- Connects a robot's upper arm tube to the drive that twists it, and stops the twist.
- Datum: the drive's output face; forward is towards the tube.
- Output flange 54 mm across; six M4 threads on a 36 mm circle; two 5 mm pins on that circle, 3 mm proud, midway between screws.
- Tube: 50 mm outside, its end at +6 mm, with six radial M3 threads 7 mm from the end.
- Stop: a fixed arc round the drive's 65 mm nose, 65.6 to 80 mm in diameter, from -10 to -4 mm, covering 134 degrees. A shoulder lies at -10 mm. The gap's middle lines up with one pin.
- The arm must turn 93 degrees each way from there.
- Loads: 36 N m in twist, and as much in bending.
- 60 a year, for left and right arms.

The gap in the arc is 226 degrees and the arm turns through 186, so the finger that runs in it must be 40 degrees wide. It reaches back to -8.5 mm, overlaps the arc by 4.5 mm and clears the shoulder by 1.5. At 36 N m it presses with 36 / 0.0365 = 1 kN on 7 x 4.5 mm, or 31 MPa, so 6061 will do.

The rest is a turned cup. A 1 mm recess, 54.1 mm across, centres it on the flange. A 6 mm floor takes six countersunk M4 screws and the two pins. A socket 14 mm deep with 3.5 mm of wall holds the tube, and six radial M3 screws carry the twist at 36 / (0.025 x 6) = 240 N each.

Finger and cup are one piece. The blank is turned with a full rim, drilled and reamed, and then the rim is milled away except for the finger and the ear that carries it, with 4.2 mm radii where the ear meets the cup.

The part in CadQuery (millimetres):

```python
"""Arm hub."""

import math
import cadquery as cq

ARM_TWIST = (-90, 90)  # from the straight limb
OVERRUN = 3  # a hard stop stands so far past each end of a range
SWEEP = ARM_TWIST[1] - ARM_TWIST[0] + 2 * OVERRUN
LEAD_IN = 0.5
EDGE = 0.3
CLEAR = {3: 3.4, 4: 4.5}  # ISO 273 medium
SUNK_HEAD = 2.24  # ISO 10642, times the thread
RECESS = 1

ARM_D = 80
ROLLER_D = 50
OUT_CIRCLE = 36
OUT = 4
PIN = 5
STOP_ARC_D = 66
STOP_ARC_HALF = 67
FINGER = 7.5
LINK = 7
ARM_HUB_D = 56
ARM_HUB = 21
TUBE_D = 50
TUBE_SLOTS = 6
FLANGE_D = ROLLER_D + 4
HUB_SCREW_Z = (LINK + ARM_HUB) / 2


def polar(r, angle):
    return r * math.cos(math.radians(angle)), r * math.sin(math.radians(angle))


def finger(at, bore, start, end):
    """As wide as the stop arc and the joint's sweep leave it."""
    half = 180 - STOP_ARC_HALF - SWEEP / 2
    return (
        cq.Workplane("XY", origin=(0, 0, start))
        .moveTo(*polar(bore / 2, at - half))
        .lineTo(*polar(ARM_D / 2, at - half))
        .threePointArc(polar(ARM_D / 2, at), polar(ARM_D / 2, at + half))
        .lineTo(*polar(bore / 2, at + half))
        .threePointArc(polar(bore / 2, at), polar(bore / 2, at - half))
        .close()
        .extrude(end - start)
    )


def arm_hub_profile():
    bore = 14 / 2
    pilot = (FLANGE_D + 0.1) / 2
    outer = (ARM_HUB_D + 1) / 2
    tube = TUBE_D / 2
    return [
        (bore, RECESS + EDGE), (bore + EDGE, RECESS),
        (pilot, RECESS), (pilot, 0), (outer, 0),
        (outer, ARM_HUB - LEAD_IN), (outer - LEAD_IN, ARM_HUB),
        (tube + LEAD_IN, ARM_HUB), (tube, ARM_HUB - LEAD_IN),
        (tube, LINK), (bore + EDGE, LINK), (bore, LINK - EDGE),
    ]


def make_arm_hub():
    """z = 0 is the recess's rim, 1 mm behind the drive's output face; z runs towards the tube.
    An ear outside the cup, toward -x, carries the finger of the twist's stop"""
    hub = cq.Workplane("XZ").polyline(arm_hub_profile()).close().revolve(360, (0, 0, 0), (0, 1, 0))

    ear = (
        cq.Workplane("XY")
        .circle((ARM_HUB_D + 1) / 2)
        .circle((ARM_HUB_D - 1) / 2)
        .extrude(LINK)
        .union(finger(180, ARM_HUB_D, 0, LINK))
        .edges("|Z")
        .filter(lambda e: e.Center().x < 0 and ARM_HUB_D / 2 < math.hypot(e.Center().x, e.Center().y) < STOP_ARC_D / 2)
        .fillet(4.2)
    )
    hub = hub.union(ear).union(finger(180, STOP_ARC_D, -FINGER, 0))

    hub = (
        hub.copyWorkplane(cq.Workplane("XY", origin=(0, 0, LINK)))
        .polarArray(OUT_CIRCLE / 2, 30, 360, 6)
        .cskHole(CLEAR[4], SUNK_HEAD * OUT, 90, depth=LINK)
        .polarArray(OUT_CIRCLE / 2, 0, 360, 2)
        .hole(PIN, LINK)
    )

    for k in range(TUBE_SLOTS):
        x, y = polar(1, 30 + k * 360 / TUBE_SLOTS)
        r = (ARM_HUB_D + 1) / 2
        mouth = cq.Plane(origin=(r * x, r * y, HUB_SCREW_Z), xDir=(-y, x, 0), normal=(x, y, 0))
        hub = hub.cut(cq.Workplane(mouth).circle(CLEAR[3] / 2).extrude(-5))
    return hub


result = make_arm_hub()
```
